In a robot's forearm, a 100 W motor drives a toothed belt to the wrist. It needs a mounting that also sets the belt's tension. The datum is the motor's axis, with x pointing away from the wrist.

- Motor: 40 mm square face, 30 mm locating spigot, two M4 screws on a 46 mm circle, on a diagonal of the face. The screws reach 6 mm past its flange.
- The driven pulley is at x = −280 mm. The motor must shift by at least ±2 mm along x.
- The belt's two strands run over the mounting, 27.5 mm apart at the roots of their teeth. The teeth stand 2.1 mm inward, which leaves 23 mm free.
- The forearm's wall is open round the motor. It is solid, 12 mm thick and can be tapped from x = −31 mm toward the wrist.
- Tension is set with a spring balance pulling 60 N along x, with the belt on.
- Belt pull in service reaches 70 N.
- Dry, purged chamber. Two per robot, 800 a year.

A flat plate is enough, so it is laser-cut from 4 mm S235, 94 x 46 mm, then deburred and zinc-plated. Only the motor's 30 mm seat and its two M4 threads are made on the mill, because they set the pulley's position. The steel gives each screw 4 mm of thread.

The plate reaches 66 mm toward the wrist and so overlaps the solid wall by 35 mm. Three M4 screws clamp it there, at x = −41 and −57 mm. They lie within 7 mm of the centre line, between the belt's strands, so a key reaches them with the belt on.

Their holes are slots with 5 mm of travel, which lets the motor shift by ±2.5 mm. A 4 mm hole at x = +21.5 mm takes the spring balance's hook. It lies on the centre line, so the pull doesn't turn the plate. The screws are tightened while the balance holds its 60 N.

The part in CadQuery (millimetres):

```python
"""Wrist motor plate."""

import cadquery as cq

CLEAR = {3: 3.4, 4: 4.5, 5: 5.5, 6: 6.6, 8: 9, 10: 11, 12: 13.5, 16: 18}

MOTOR_PILOT = 30
MOTOR_HOLES = (46, 2, 4)  # pitch circle, count, screw
MOTOR_PLATE, MOTOR_PLATE_REACH, TENSION = (46, 4), (-66, 28), 5
TENSION_HOOK = (21.5, 4)  # place and diameter of the hole by which a spring balance draws the belt tight
MOTOR_PLATE_BOLTS = ((-41, 7), (-41, -7), (-57, 0))  # between the belt's strands
MOTOR_PLATE_SCREW = 4

plate = (
    cq.Workplane("XY", origin=(MOTOR_PLATE_REACH[0], 0, 0))
    .box(MOTOR_PLATE_REACH[1] - MOTOR_PLATE_REACH[0], *MOTOR_PLATE, centered=(False, True, False))
    .edges("|Z")
    .fillet(4)
    .faces(">Z")
    .workplane(origin=(0, 0, 0))
    .hole(MOTOR_PILOT)
    .pushPoints(MOTOR_PLATE_BOLTS)
    .slot2D(TENSION + CLEAR[MOTOR_PLATE_SCREW], CLEAR[MOTOR_PLATE_SCREW])
    .cutThruAll()
    .pushPoints([(TENSION_HOOK[0], 0)])
    .hole(TENSION_HOOK[1])
    # Threads are drawn plain, at their major diameter.
    .polarArray(MOTOR_HOLES[0] / 2, 45, 360, MOTOR_HOLES[1])
    .hole(MOTOR_HOLES[2])
)

result = plate
```
